A robot's shoulder turns on its base, and a rubber lip seal closes the gap between them against coolant and chips. The shoulder ends in a cast aluminium skirt, which is too soft for the lip to run on. Design the running surface.

- Skirt: 162 mm outside diameter, h8, standing 11 mm down from the shoulder's underside.
- Seal: 170 × 190 × 8 mm, fixed in the base. Its lip touches 6 to 8 mm below the shoulder's underside.
- The shoulder is lowered into the seal from above, so the lower end enters the lip first.
- Motion: ±170° at up to 355°/s, two shifts a day.
- Load: lip friction only.
- The surface must not pump fluid past the lip in either direction.
- 400 a year.

At 355°/s the lip rubs at about 0.5 m/s (π × 0.170 m × 0.99 rev/s), with chips and coolant about. The track has to be hard and rustproof, so it is a separate ring of 420 stainless, turned from hollow bar and hardened to 50 HRC.

The track is plunge ground after hardening. Turning leaves a fine spiral that would carry fluid under the lip, and plunge grinding leaves none.

The bore is 162.05 mm, a 0.05 mm gap for retaining compound. With only lip friction to hold, a bond is enough, and it needs no screws in a wall of 4 mm. The height of 10.5 mm covers the lip's track and stays within the 11 mm skirt. A 1 mm chamfer on the lower outer edge opens the lip as the shoulder comes down, and 0.5 mm at the top of the bore eases the ring onto the skirt.

The part in FreeCAD (millimetres):

```python
"""J1 wear ring, drawn upside down: z runs down from the shoulder's underside, where the ring's top end lies."""

import FreeCAD as App
import Part
from FreeCAD import Vector

LEAD_IN = 0.5
SKIRT_D = 162
WEAR_RING, BOND_GAP = (170, 10.5), 0.05  # the hard track of the J1 seal
CHAMFER = 1

bore, outer, height = (SKIRT_D + BOND_GAP) / 2, WEAR_RING[0] / 2, WEAR_RING[1]

wear_ring_outline = Part.makePolygon([
    Vector(bore + LEAD_IN, 0, 0),
    Vector(outer, 0, 0),
    Vector(outer, 0, height - CHAMFER),
    Vector(outer - CHAMFER, 0, height),
    Vector(bore, 0, height),
    Vector(bore, 0, LEAD_IN),
    Vector(bore + LEAD_IN, 0, 0),
])

track = Part.Face(wear_ring_outline).revolve(Vector(0, 0, 0), Vector(0, 0, 1), 360)

result = track
Part.show(result)
```
